- Housing and magnetic return of a 12 V motor; 500,000 a year. Datum: the bracket's face. Angles start at one mounting screw.
- Bracket: 15.5 mm pilot, 4.5 mm high; two M4 screws 29 mm apart, entering up to 4 mm.
- Ball bearing 5 x 13 x 4 mm, front 3 mm ahead: 33 N sideways, thrust forward.
- Two magnets, 39 mm outside, 7.5 to 41.5 mm back, centred at 90° and 270°; 0.18 mWb returns each way.
- Two 2.4 mm locating pegs at 0°, 14 and 28 mm back.
- Outer steel ring, 42 mm bore, 1 mm thick, 4.2 to 39.2 mm back; dented inward 2.8 mm square at 0° and 180°, 8 mm back.
- Rear cover: 39.1 mm disc, 1.2 mm thick, front 64.3 mm back; lugs 2.9 mm wide at 45°, 135°, 225°, and 3.9 mm at 315°. Never reopened.
- 28 W of heat; a fan blows outward 43.7 to 47 mm back.

Ring bore and magnets leave a 1.5 mm wall. With the ring it carries 0.18 mWb / (2.5 × 35 mm²) = 2.1 T, so it has to be soft steel. DC01 deep draws into this cup in one piece, pilot and bearing seat included.

The seat is sized to 12.985 mm for a press fit, and a lip with a 9 mm hole stops the bearing's outer ring. Plain sheet would give the M4 screws two turns of thread; a 1 mm collar raises that to 2.5 mm, or 3.6 turns.

Four curved vents in the face let air in. Four side slots of 20 x 8 mm start 45.2 mm back, so the fan's blades overlap them by 1.8 mm along the axis. Windows of 3.4 mm take the ring's dents, and 2.5 mm holes take the pegs.

The mouth is 0.1 mm wider in radius over its last 3.8 mm, to lead the magnets in. The rim runs 1 mm past the cover, and eight lugs, 3 mm wide, are split from it and staked 0.6 mm inward.

CAD program (FreeCAD, mm):

```python
"""Can. As staked over the rear cover."""

import math
import FreeCAD as App
import Part
from FreeCAD import Vector

CAN_D = 42
CAN_L = 66.5
CAN_T = 1.5
CAN_BORE = CAN_D - 2 * CAN_T
CAN_EDGE_R = 3.2
BAND_L = 3.8  # the mouth is sized a little wider, and leads the magnets in
BAND_RISE = 0.1
BAND_RAMP = 0.4
BOSS_D = 15.5  # pilot for the host's bracket or gearbox
BOSS_H = 4.5
BOSS_EDGE_R = 0.8
BOSS_ROOT_R = 0.5
RELIEF_D = 19.5  # sunk round the boss, so that its root clears the bracket
RELIEF_DEEP = 0.25
RELIEF_RAMP = 0.6
SEAT_LEAD_R = 1.5  # lead-in of the bearing seat
SEAT_CORNER_R = 0.2
LIP_D = 9
MOUNT_PCD = 29  # 775 frame mounting face: two M4 at 29
MOUNT_D = 4
COLLAR_D = 5.5  # all the collar that the hole's own metal gives: 2.5 of thread, which bears a grade 4.8 screw's proof load
COLLAR_H = 1
VENT_PCD = 29
VENT_W = 4.8
VENT_ARC = 29  # between the centres of its ends
VENT_ANGLES = [55, 125, 235, 305]
DIMPLE_PCD = 32
DIMPLE_D = 3
DIMPLE_DEEP = 0.5
SLOT_L = 20
SLOT_W = 8
SLOT_Z = -49.2
SLOT_COUNT = 4
NOTCH_W = 3
KEY_NOTCH_W = 4  # lets the end cap in one way only
NOTCHES = {45: NOTCH_W, 135: NOTCH_W, 225: NOTCH_W, 315: KEY_NOTCH_W}  # angle: width
WINDOW = 3.4  # takes the flux ring's dent
STAY_HOLE = 2.5  # for the magnet stay's pegs, under the flux ring
STAY_HOLE_Z = (-14, -28)
STAKE_W = 3  # lugs split from the rim over the cover
STAKE_IN = 0.6
STAKE_ASIDE = 13  # degrees to each side of a notch
DENT_Z = -8
DENT_ANGLES = [0, 180]
BEARING_D = 13  # ball bearing 695 ZZ C3, 5 x 13 x 4
BEARING_PRESS = 0.015  # seat sized to N6 and kept free of zinc: tight on the smallest ring; thrust only drives the ring onto the lip
SEAT_D = BEARING_D - BEARING_PRESS
LEAD_IN = 0.3
COVER_T = 1.2
COVER_SUNK = 1
COVER_Z = -CAN_L + COVER_SUNK + COVER_T  # its inner face
ORIGIN = Vector(0, 0, 0)
AXIS = Vector(0, 0, 1)


def radial(radius, angle, z=0):
    return Vector(radius * math.cos(math.radians(angle)), radius * math.sin(math.radians(angle)), z)


def line(start, end):
    return Part.LineSegment(start, end).toShape()


def arc_through(start, middle, end):
    return Part.Arc(start, middle, end).toShape()


def half_section(corners):
    """A half section to be revolved, from corners (radius, z) or (radius, z, fillet)."""
    points = [Vector(corner[0], 0, corner[1]) for corner in corners]
    edges = []
    last = points[-1]
    for i, corner in enumerate(corners):
        point = points[i]
        if len(corner) == 3:
            radius = corner[2]
            before = (points[i - 1] - point).normalize()
            after = (points[i + 1] - point).normalize()
            half = before.getAngle(after) / 2
            reach = radius / math.tan(half)
            start, end = point + before * reach, point + after * reach
            middle = point + (before + after).normalize() * (radius / math.sin(half) - radius)
            edges += [line(last, start), arc_through(start, middle, end)]
            last = end
        else:
            edges.append(line(last, point))
            last = point
    return Part.Face(Part.Wire(edges))


def sector(inner, outer, middle, arc):
    first, second = middle - arc / 2, middle + arc / 2
    return Part.Face(Part.Wire([
        arc_through(radial(inner, first), radial(inner, middle), radial(inner, second)),
        line(radial(inner, second), radial(outer, second)),
        arc_through(radial(outer, second), radial(outer, middle), radial(outer, first)),
        line(radial(outer, first), radial(inner, first))]))


def curved_slots(pcd, width, arc, angles):
    inner, outer = (pcd - width) / 2, (pcd + width) / 2
    slots = []
    for angle in angles:
        first, second = angle - arc / 2, angle + arc / 2
        first_tip = radial(pcd / 2, first) + radial(width / 2, first - 90)
        second_tip = radial(pcd / 2, second) + radial(width / 2, second + 90)
        slots.append(Part.Face(Part.Wire([
            arc_through(radial(outer, first), radial(outer, angle), radial(outer, second)),
            arc_through(radial(outer, second), second_tip, radial(inner, second)),
            arc_through(radial(inner, second), radial(inner, angle), radial(inner, first)),
            arc_through(radial(inner, first), first_tip, radial(outer, first))])))
    return slots


def wall_slot():
    """Cutter for the slot at angle 0, its length running round the can."""
    x, y, r = CAN_D / 4, (SLOT_L - SLOT_W) / 2, SLOT_W / 2
    low, high = SLOT_Z - r, SLOT_Z + r
    profile = Part.Wire([
        line(Vector(x, -y, low), Vector(x, y, low)),
        arc_through(Vector(x, y, low), Vector(x, y + r, SLOT_Z), Vector(x, y, high)),
        line(Vector(x, y, high), Vector(x, -y, high)),
        arc_through(Vector(x, -y, high), Vector(x, -y - r, SLOT_Z), Vector(x, -y, low))])
    return Part.Face(profile).extrude(Vector(CAN_D / 2, 0, 0))


def wall_box(angle, width, height, z):
    """Cutter for a rectangular opening in the wall, with its low side at z."""
    box = Part.makeBox(CAN_D / 2, width, height, Vector(CAN_D / 4, -width / 2, z))
    return box.rotated(ORIGIN, AXIS, angle)


def drawn_cup(length=CAN_L, seat_d=SEAT_D):
    """The can as it leaves the last draw, before it is pierced."""
    outer, inner, seat, band = CAN_D / 2, CAN_BORE / 2, seat_d / 2, BAND_L - CAN_L
    cup = half_section([
        (0, BOSS_H), (BOSS_D / 2, BOSS_H, BOSS_EDGE_R), (BOSS_D / 2, -RELIEF_DEEP, BOSS_ROOT_R),
        (RELIEF_D / 2 - RELIEF_RAMP, -RELIEF_DEEP), (RELIEF_D / 2, 0), (outer, 0, CAN_EDGE_R),
        (outer, band + BAND_RAMP), (outer + BAND_RISE, band), (outer + BAND_RISE, -length),
        (inner + BAND_RISE, -length), (inner + BAND_RISE, band), (inner, band + BAND_RAMP),
        (inner, -CAN_T, CAN_EDGE_R - CAN_T), (seat, -CAN_T, SEAT_LEAD_R),
        (seat, BOSS_H - CAN_T, SEAT_CORNER_R), (0, BOSS_H - CAN_T)]).revolve(ORIGIN, AXIS, 360)
    ball = (DIMPLE_D**2 / 4 + DIMPLE_DEEP**2) / (2 * DIMPLE_DEEP)
    bumps, balls = [], []
    for y in (DIMPLE_PCD / 2, -DIMPLE_PCD / 2):
        bumps.append(Part.makeCone(DIMPLE_D / 4, DIMPLE_D / 2 - DIMPLE_DEEP / 2, DIMPLE_DEEP,
                                   Vector(0, y, -CAN_T - DIMPLE_DEEP)))
        balls.append(Part.makeSphere(ball, Vector(0, y, ball - DIMPLE_DEEP), Vector(0, -1, 0)))
    collars = [Part.makeCylinder(COLLAR_D / 2, COLLAR_H, Vector(x, 0, -CAN_T - COLLAR_H))
               for x in (MOUNT_PCD / 2, -MOUNT_PCD / 2)]
    return cup.fuse(bumps + collars).removeSplitter().cut(balls)


def pierced_can():
    cutters = [Part.makeCylinder(LIP_D / 2, BOSS_H)]
    for x in (MOUNT_PCD / 2, -MOUNT_PCD / 2):
        cutters.append(Part.makeCylinder(MOUNT_D / 2, CAN_T + COLLAR_H, Vector(x, 0, -CAN_T - COLLAR_H)))
    for vent in curved_slots(VENT_PCD, VENT_W, VENT_ARC, VENT_ANGLES):
        cutters.append(vent.extrude(Vector(0, 0, -CAN_T)))
    for k in range(SLOT_COUNT):
        cutters.append(wall_slot().rotated(ORIGIN, AXIS, k * 360 / SLOT_COUNT))
    for angle in DENT_ANGLES:
        cutters.append(wall_box(angle, WINDOW, WINDOW, DENT_Z - WINDOW / 2))
    for z in STAY_HOLE_Z:
        cutters.append(Part.makeCylinder(STAY_HOLE / 2, CAN_D / 2, Vector(CAN_D / 4, 0, z), Vector(1, 0, 0)))
    for angle, width in NOTCHES.items():
        height = 2 * (COVER_T + COVER_SUNK)
        cutters.append(wall_box(angle, width, height, COVER_Z - height))
    return drawn_cup().cut(cutters)


mouth, stake_arc = CAN_BORE / 2 + BAND_RISE, math.degrees(2 * STAKE_W / CAN_BORE)
rim, sunk = Vector(0, 0, -CAN_L), Vector(0, 0, COVER_SUNK)
lugs, splits = [], []
for angle in [notch + side * STAKE_ASIDE for notch in NOTCHES for side in (1, -1)]:
    lugs.append(sector(mouth - STAKE_IN, mouth, angle, stake_arc).translated(rim).extrude(sunk))
    splits.append(sector(mouth + LEAD_IN, mouth + LEAD_IN + STAKE_IN, angle, stake_arc).translated(rim).extrude(sunk))

result = pierced_can().fuse(lugs).removeSplitter().cut(splits)
Part.show(result)
```
